- Turns a robot wheel and is the base to which its plates are screwed.
- Datum: a fixed sheet's outer face. The wheel's back plate starts 5.98 mm from it.
- Pinion: 15 teeth, module 0.5, 20 degrees, shift +0.3, centres 23.75 mm, ending at 5.5 mm. Ratio 16:3, backlash 0.1 mm.
- Hub: a 21.97 mm collar from 1.78 to 5.98 mm, holding a bearing of 19 mm outside diameter whose outer ring the gear must retain.
- A fixed axle collar, 15 mm across, reaches 1.2 mm.
- Three M4 screws on a 28 mm circle arrive from the wheel side, tips at 1 mm. A 3 mm dowel sits opposite the first, at 14.5 mm radius.
- Torque 0.28 N m continuous, 0.65 in bursts, 1.3 once. No oil, some lint.
- 24 a year.

Eighty teeth follow from the ratio. At 0.65 N m the tooth force is 0.65 / 0.02 = 32.5 N, and the flanks see nearly 600 MPa by Hertz's formula. Dry running at that pressure calls for steel: tempered 42CrMo4, turned, drilled, hobbed and nickel plated. It weighs about 30 g, some 20 more than aluminium.

The teeth are 3.5 mm wide. A 35 mm boss on the wheel side, 0.5 mm high, keeps the plate off the pinion's end. A 1 mm boss on the other side brings the M4 threads to 5 mm and leaves 0.98 mm to the sheet.

The hub's collar sits in a 22 mm counterbore, 4.2 mm deep. The 0.8 mm lip left behind it has a 17 mm bore, which covers the bearing's outer ring and clears the axle's collar by 1 mm. The dowel is a press fit. The backlash is taken off these teeth.

The part in CadQuery (millimetres):

```python
"""Gear. z = 0 on the face toward the fixed sheet, 0.98 mm out from the sheet's outer face; z points to the wheel."""

import math
import cadquery as cq

EDGE = 0.3  # lead-in chamfers
WHEEL_SCREWS, WHEEL_SCREW_PCD = 3, 28
WHEEL_SCREW_D = 4
DOWEL_D = 3
DOWEL_R = 14.5
DOWEL_PRESS = 0.02
MODULE = 0.5
PRESSURE_ANGLE = 20
PROFILE_SHIFT = 0.3  # outward on the pinion, against undercut, and inward on the gear
BACKLASH = 0.1  # taken off the gear's teeth
GEAR_TEETH, GEAR_TIP = 80, 40.7
GEAR_W = 3.5
GEAR_BOSS_D, GEAR_BOSS_H = 35, 0.5  # stands the teeth off the wheel's inner plate
GEAR_BACK_H = 1  # a like boss toward the fixed sheet, for the bearing's lip and the wheel screws' threads
GEAR_H = GEAR_BACK_H + GEAR_W + GEAR_BOSS_H
LIP_D = 17  # the gear's lip covers the outer ring only
HUB_COLLAR_D, HUB_COLLAR_L = 22, 4.2


def polar(r, degrees):
    return r * math.cos(math.radians(degrees)), r * math.sin(math.radians(degrees))


WHEEL_HOLES = [polar(WHEEL_SCREW_PCD / 2, 360 / WHEEL_SCREWS * k) for k in range(WHEEL_SCREWS)]


def teeth_profile(workplane, teeth, shift, tip_d, backlash=0):
    """Involute teeth, the first centred on +x."""
    alpha = math.radians(PRESSURE_ANGLE)
    base_r = MODULE * teeth / 2 * math.cos(alpha)
    root_r, tip_r = MODULE * (teeth / 2 - 1.25 + shift), tip_d / 2
    mid_r = (root_r + tip_r) / 2

    def half_tooth(r):
        phi = math.acos(base_r / r)
        return math.degrees((math.pi / 2 + 2 * shift * math.tan(alpha) - backlash / MODULE) / teeth + math.tan(alpha) - alpha - math.tan(phi) + phi)

    pitch = 360 / teeth
    root, mid, tip = half_tooth(root_r), half_tooth(mid_r), half_tooth(tip_r)
    wheel = workplane.moveTo(*polar(root_r, -root))
    for a in (pitch * k for k in range(teeth)):
        wheel = (
            wheel.threePointArc(polar(mid_r, a - mid), polar(tip_r, a - tip))
            .threePointArc(polar(tip_r, a), polar(tip_r, a + tip))
            .threePointArc(polar(mid_r, a + mid), polar(root_r, a + root))
            .threePointArc(polar(root_r, a + pitch / 2), polar(root_r, a + pitch - root))
        )
    return wheel.close()


teeth = teeth_profile(
    cq.Workplane("XY", origin=(0, 0, GEAR_BACK_H)), GEAR_TEETH, -PROFILE_SHIFT, GEAR_TIP, BACKLASH
).extrude(GEAR_W)

gear = (
    cq.Workplane("XY")
    .circle(GEAR_BOSS_D / 2)
    .extrude(GEAR_H)
    .union(teeth)
    .faces(">Z")
    .workplane()
    .cboreHole(LIP_D, HUB_COLLAR_D, HUB_COLLAR_L)
)
gear = gear.faces(">Z").edges(cq.selectors.RadiusNthSelector(0)).chamfer(EDGE)
gear = (
    gear.faces(">Z")
    .workplane()
    .pushPoints(WHEEL_HOLES)
    .hole(WHEEL_SCREW_D)  # tapped M4
    .pushPoints([(-DOWEL_R, 0)])
    .hole(DOWEL_D - DOWEL_PRESS)
)

result = gear
```
